At the operator's end of a vacuum lifter, a handle of 26.9 mm round steel tube crosses the end of a 40 x 40 mm square steel arm, its axis horizontal and 26 mm beyond the arm's end. The piece between them joins the two for good and closes the arm, which is an air duct at up to -0.85 bar. It must carry a 400 N push on the handle, sideways or down, and 150 are needed each year.

Two jobs meet here: an airtight end and a seat for a round tube. A solid block does both, where a flat cap would still need a saddle. It is S235, which welds readily to the arm and the tube.

The block is 40 mm square where it meets the arm, so one seam can run all round. Over its 22 mm length it tapers to 31 mm in height, close to the tube's own size.

The groove has a 13.5 mm radius, 0.05 mm more than the tube. The block stops 4 mm short of the tube's axis, so the finished handle can be laid in from the front. At the groove's deepest point 12.5 mm of steel remains between tube and duct.

The groove runs the full 40 mm width, which gives long weld seams against twisting. The outline has one constant section, so one setting mills all of it; a second only faces off the stock that was gripped.

The model, in build123d:

```python
"""Arm nose. Shuts the arm and beds the handle's tube (LOOP).

The arm ends at x = 0, and x points on toward the tube; y is up, and z runs along the tube's axis.
"""

from build123d import *

ARM_A = 40
ARM_L = 936
LOOP_D = 26.9
LOOP_S = 962
NOSE_L, NOSE_TIP = 22, 31
CUT = Mode.SUBTRACT

with BuildPart() as nose:
    with BuildSketch():
        Polygon((0, -ARM_A / 2), (NOSE_L, -NOSE_TIP / 2), (NOSE_L, NOSE_TIP / 2), (0, ARM_A / 2), align=None)
        with Locations((LOOP_S - ARM_L, 0)):
            Circle(LOOP_D / 2 + 0.05, mode=CUT)
    extrude(amount=ARM_A / 2, both=True)

result = nose.part
```
